A small hydraulic damper in a delivery robot's suspension needs an anchorage on a moving steel plate. Origin: the plate's top, midway between two M8 cap screws that lie 7.5 mm in front and behind.

- Hold the damper's eye, 22 mm wide and 14 mm in diameter, on a cross pin 23 mm above the plate.
- The pin is 8 mm, with 28.6 mm between its head and its clip.
- Take 300 N from the damper, which leads to the rear and rises at 19°, in both directions, while the eye turns a few degrees.
- Use the two M8 screws, whose heads are 13 mm wide and 8 mm high.
- Keep clear of a fixed round post of 16 mm, whose axis is 27.5 mm in front of the origin and 2 mm to one side. The plate tips 3.6° toward it about an axis 22.5 mm behind and 27.5 mm below the origin.
- Indoor use, with wet floors; 400 a year.

The eye needs support on both sides, and the screws need a flat floor between those supports. A U folded from one 3 mm steel strip gives both without welding.

The inside is 22.4 mm wide, which leaves the eye 0.2 mm on each side. The outside is 28.4 mm, so the pin's clip just fits, with 0.2 mm to spare. Folding and the strip's thickness can vary by more than that, so the cheeks are set before drilling: at the pin, at least 22.1 mm inside and at most 28.5 mm outside. With 3 mm inner bends, 16.4 mm of floor stays flat, enough for the 13 mm heads. Their tops are 11 mm above the plate, 5 mm under the eye.

At 300 N the pin bears 300 / (2 × 3 × 8) = 6 MPa on the cheeks. The pin holes are drilled and reamed after folding, so they line up.

The floor is 32 mm long. Its front edge is 3.5 mm from the post when level and about 1.6 mm at full tilt. The cheeks stand wider apart than the post, and their upper corners are rounded to 12 mm. Zinc plating protects the part from wet floors.

The part in build123d (millimetres):

```python
"""Damper fork. It stands on a front caster plate, under that plate's two screws."""

import math
from build123d import *

CLEAR = {3: 3.4, 4: 4.5, 5: 5.5, 6: 6.6, 8: 9}  # clearance holes, ISO 273 medium
SEAT_SCREWS = (123, 138)
LINK_T = 3
LINK_W = 18
LINK_PIN_D = 8
LINK_GAP = 22.4
DAMPER_FOOT_Y = -sum(SEAT_SCREWS) / 2
DAMPER_PIN_Z = 23
DAMPER_FORK_L = 32


def level(z):
    """Sketch plane in x and y; it faces up."""
    return Plane.XY.offset(z)


def across(y):
    """Sketch plane in x and z; it faces the front."""
    return Plane.XZ.offset(-y)


def along(x):
    """Sketch plane in y and z; it faces right."""
    return Plane.YZ.offset(x)


def outline(plane, corners):
    """A polygon through (u, v) or (u, v, radius)."""
    turn = sum(a[0] * b[1] - b[0] * a[1] for a, b in zip(corners, [*corners[1:], corners[0]]))
    with BuildSketch(plane) as sketch:
        Polygon(*[c[:2] for c in (corners if turn > 0 else corners[::-1])], align=None)
        for u, v, radius in (c for c in corners if len(c) == 3):
            fillet(sketch.vertices().sort_by_distance((u, v, 0))[0], radius)
    return sketch.sketch


def offset_line(line, distance):
    """The corners of a line moved to its left; their radii stay concentric."""
    points = [Vector(p[:2]) for p in line]
    lefts = [(b - a).normalized().rotate(Axis.Z, 90) for a, b in zip(points, points[1:])]
    moved = []
    for corner, point, a, b in zip(line, points, [lefts[0], *lefts], [*lefts, lefts[-1]]):
        point += (a + b) * (distance / (1 + a.dot(b)))
        moved.append((point.X, point.Y, *(r - math.copysign(1, a.cross(b).Z) * distance for r in corner[2:])))
    return moved


def bent(plane, line, thickness):
    """The section of a bent sheet: one face runs along line, and the sheet lies to its left (right, if negative)."""
    return outline(plane, [*line, *offset_line(line, thickness)[::-1]])


def holes(plane, spots, d, depth, mode=Mode.SUBTRACT):
    """Round holes or bosses, from a plane into what lies behind it."""
    with BuildSketch(plane) as sketch:
        with Locations(*spots):
            Circle(d / 2)
    extrude(sketch.sketch, amount=-depth, mode=mode)


half, end, top = LINK_GAP / 2 + LINK_T, DAMPER_FORK_L / 2, DAMPER_PIN_Z + LINK_W / 2
with BuildPart() as fork:
    extrude(bent(across(0), [(-half, top), (-half, 0, 2 * LINK_T), (half, 0, 2 * LINK_T), (half, top)], LINK_T), amount=end, both=True)
    extrude(outline(along(0), [(-end, 0), (end, 0), (end, top, 12), (-end, top, 12)]), amount=half, both=True, mode=Mode.INTERSECT)
    holes(along(half), [(0, DAMPER_PIN_Z)], LINK_PIN_D, 2 * half)
    holes(level(LINK_T), [(0, y + DAMPER_FOOT_Y) for y in SEAT_SCREWS], CLEAR[8], LINK_T)

result = fork.part
```
